The far end of a linear axis needs a closure that supports the ball screw radially, lets it grow with heat, and stops a carriage arriving with 3.9 J. Take the base's end face, underside and centreline as datum: the screw's 10 × 26 × 8 bearing sits at z 41.5, from 2 to 10 inside, and the shaft's tip stands 1 outside; the base offers M4 threads at y ±34, z 7 and 30, 4 mm dowel places at y ±26, z 30, and a room 44 wide from z 6.5 to 55, 37 wide at its top, z 62.5, with guide bars at y ±21.6. The part shifts 0.25 each way until aligned, seats an M4 buffer 18 inside at z 15 and two M3 strip screws 5 inside at y ±15, lets 5.5 square nuts into side slots at z 57.5, y 24.4 to 27, and leaves the ledges at z 36, outside y 27.5, free for cables; 300 are needed a year, for a dusty hall.

The bearing must slide here, so its seat is a plain 26.02 H7 bore, 22 deep from the inner face, with no shoulder against the ring. The shaft's tip keeps 3 mm to the bottom. The bore is blind, with 12 mm of metal behind it, so dust stays out without a separate cap.

I mill the block from 6061-T6 plate in three set-ups and anodise it. Its 16 thick outer part follows the base's outline, stepped in at the ledges, so cables run straight past. A notch 7 long on each side lets the 5.5 nuts drop in and slide into their slots.

The spigot carries bearing, buffer and strip screws 18 inside. It is 0.7 smaller than the room at the sides and floor, which leaves 0.3 to the guide bars for the alignment float. M4 screws in 4.5 holes allow 0.25 each way, and two dowels reamed with the base then hold the position. The buffer's blow goes through the spigot into the four screws.

CAD program (CadQuery, mm):

```python
"""End block."""

import cadquery as cq

AXIS_Z = 41.5  # ball screw
CORE = {2.5: 2.05, 3: 2.5, 4: 3.3, 5: 4.2, 6: 5}
CLEAR = {2.5: 2.9, 3: 3.4, 4: 4.5, 5: 5.5}
M4_BORE = 8
LEAD_IN = 0.5
LEDGE_Z = 36
WALL_Y = 27.5
BAND_Y = 28.5
BAND_Z = 52.5
TOP_Z = 62.5
TOP_CHAMFER = 0.7
TSLOT_Z = 57.5
TSLOT_H = 5.8
ROOM_Y, FLOOR_Z, EAVE_Z, MOUTH_Y = 22, 6.5, 55, 18.5
END_SCREWS = [(s * 34, z) for s in (1, -1) for z in (7, 30)]
DOWEL_D = 4
DOWELS = [(s * 26, 30) for s in (1, -1)]


def mirrored(half):
    return half + [(-u, v) for u, v in reversed(half)]


BLOCK_Y, BLOCK_Z0, BLOCK_GRIP = 40, 0.5, 5  # grip: metal under the heads of the end screws
END_T = 16
END_OUTLINE = mirrored([(BLOCK_Y, BLOCK_Z0), (BLOCK_Y, LEDGE_Z - 1), (BLOCK_Y - 1, LEDGE_Z), (WALL_Y, LEDGE_Z), (WALL_Y, BAND_Z - 2), (BAND_Y, BAND_Z),
                        (BAND_Y, TOP_Z - TOP_CHAMFER), (BAND_Y - TOP_CHAMFER, TOP_Z)])
NOTCH_L, NOTCH_Y = 7, 25.2  # where nuts enter the T-slots
SPIGOT_L, SPIGOT_PLAY = 18, 0.7  # carries bearing, buffer and strip clamp inside the base
SPIGOT_OUTLINE = mirrored([(ROOM_Y - SPIGOT_PLAY, FLOOR_Z + SPIGOT_PLAY), (ROOM_Y - SPIGOT_PLAY, EAVE_Z - SPIGOT_PLAY),
                           (MOUTH_Y - SPIGOT_PLAY, EAVE_Z - SPIGOT_PLAY + ROOM_Y - MOUTH_Y), (MOUTH_Y - SPIGOT_PLAY, TOP_Z)])
FLOATING_SEAT = 26.02
FLOATING_DEPTH = 22
CLAMP_L = 10
CLAMP_SCREWS = [(-CLAMP_L / 2, s * 15) for s in (1, -1)]
CLAMP_TAP, CLAMP_DRILL = 7.3, 8.5
BUFFER_Z = 15
BUFFER_TAP = 7.2
BUFFER_DRILL = 9

# x = 0 meets the base, and the spigot points along -X
plate = (
    cq.Workplane("YZ")
    .polyline(END_OUTLINE).close()
    .extrude(END_T)
    .edges("|X")
    .edges(cq.selectors.BoxSelector((0, -WALL_Y - 0.5, LEDGE_Z - 0.5), (END_T, WALL_Y + 0.5, BAND_Z - 1.5)))
    .fillet(2.6)
    .faces(">X").edges().chamfer(LEAD_IN)
)
spigot = (
    cq.Workplane("YZ")
    .polyline(SPIGOT_OUTLINE).close()
    .extrude(-SPIGOT_L)
    .edges("|X").edges("<Z").fillet(2)
    .edges("|X").edges(">>Z[-2]").fillet(6.5)
    .faces("<X").edges().chamfer(LEAD_IN)
)

outer_face = cq.Workplane("YZ", origin=(END_T, 0, 0))
spigot_face = cq.Workplane("ZY", origin=(-SPIGOT_L, 0, 0))  # local coordinates are (z, y)
top_face = cq.Workplane("XY", origin=(0, 0, TOP_Z))

block = (
    plate.union(spigot)
    .copyWorkplane(outer_face)
    .pushPoints(END_SCREWS).cboreHole(CLEAR[4], M4_BORE, END_T - BLOCK_GRIP)
    .copyWorkplane(outer_face)
    .pushPoints(DOWELS).cskHole(DOWEL_D, DOWEL_D + 2 * 0.3, 90)
    .copyWorkplane(spigot_face)
    .pushPoints([(BUFFER_Z, 0)]).cboreHole(CORE[4], 4, BUFFER_TAP, BUFFER_DRILL)
    .copyWorkplane(top_face)
    .pushPoints(CLAMP_SCREWS).cboreHole(CORE[3], 3, CLAMP_TAP, CLAMP_DRILL)
    .copyWorkplane(spigot_face)
    .pushPoints([(AXIS_Z, 0)])
    .cskHole(FLOATING_SEAT, FLOATING_SEAT + 2 * LEAD_IN, 90, FLOATING_DEPTH)  # the 6000 bearing floats in it
)

notches = (
    cq.Workplane("YZ")
    .pushPoints([(s * (NOTCH_Y + TSLOT_H / 2), TSLOT_Z) for s in (1, -1)])
    .slot2D(2 * TSLOT_H, TSLOT_H)
    .extrude(NOTCH_L)
)

result = block.cut(notches)
```
